We need the piece that moves 600 W from a processor lid into 1 l/min of water-glycol, keeping the step from metal to coolant under 10 K.

Take the centre of the lid's face as datum, z up. The lid is 70 x 48 mm, long side in x. The piece closes a plastic body from below, flush at z = 0, in a pocket 91.7 x 72.7 mm, 3 deep, with 3.25 mm corners. A 2 mm O-ring, centre line 77 x 58 mm, seals against it at z = 3.

Above that is a chamber 66.8 x 52 mm. Coolant crosses it in y. Rubber seals press down at z = 6.2, and the hard roof is at 6.4.

M2.5 countersunk screws (head 4.7 mm) come from below at x ±42.5 with y 0, ±20, ±33, and at y ±33 with x 0, ±21.25. Heads must stay above the lid's face. Test pressure is 6 bar. Yearly need: 1,500.

Copper, because the heat must spread through the floor and climb thin fins. Hard-rolled stock keeps the 3 mm floor from yielding: about 120 MPa at 6 bar between the screw lines, ignoring the fins, against a yield near 250.

The 83 fins are 0.4 thick at 0.8 pitch, 3 high and 46 long. Their sides give 83 x 2 x 3 x 46 = 22,900 mm², for an estimated step of 7 K to the coolant. They run in y, with the flow. The outermost two stand 0.4 mm from the chamber's end walls, so the outer channels match the rest.

Skiving raises the fins from a milled pad, so nothing may stand beside them. A 0.2 mm plinth remains under them when the sealing land is milled afterwards. The contact face is finished last, then the plate is nickel plated.

Countersinks of 5.6 mm sink the heads by 0.05 mm. They leave a rim of only 0.3 mm at the plate's edge.

The part in CadQuery (millimetres):

```python
"""Cold plate."""

import cadquery as cq

PLATE_L = 91.2
PLATE_W = 72.2
PLATE_R = 3
PLATE_T = 3
FIN_T, FIN_PITCH, FIN_H, FIN_L, FINS = 0.4, 0.8, 3, 46, 83  # the fins run across the plate
PLINTH_H, PLINTH_RIM = 0.2, 0.1  # stays under the fins when the land is milled after skiving
FIELD_L = (FINS - 1) * FIN_PITCH + FIN_T
PLINTH_L = FIELD_L + 2 * PLINTH_RIM
PLINTH_W = FIN_L + 2 * PLINTH_RIM
SCREW_X, SCREW_Y, END_PITCH = 42.5, 33, 20
SCREW_HEAD = 4.7
SCREW_HOLE = 2.9
HEAD_RIM, HEAD_SINK = 0.4, 0.05
SCREWS = [(s * SCREW_X, y) for s in (-1, 1) for y in (-SCREW_Y, -END_PITCH, 0, END_PITCH, SCREW_Y)]
SCREWS += [(k * SCREW_X / 2, s * SCREW_Y) for s in (-1, 1) for k in (-1, 0, 1)]


def countersink(head):
    return head + 2 * (HEAD_RIM + HEAD_SINK)


plate = (
    cq.Workplane("XY")
    .rect(PLATE_L, PLATE_W)
    .extrude(PLATE_T)
    .edges("|Z")
    .fillet(PLATE_R)
    .faces("<Z")
    .workplane()
    .pushPoints(SCREWS)
    .cskHole(SCREW_HOLE, countersink(SCREW_HEAD), 90)
    .faces(">Z")
    .workplane()
    .rect(PLINTH_L, PLINTH_W)
    .extrude(PLINTH_H)
    .faces(">Z")
    .workplane()
    .rarray(FIN_PITCH, 1, FINS, 1)
    .rect(FIN_T, FIN_L)
    .extrude(FIN_H)
)

result = plate
```
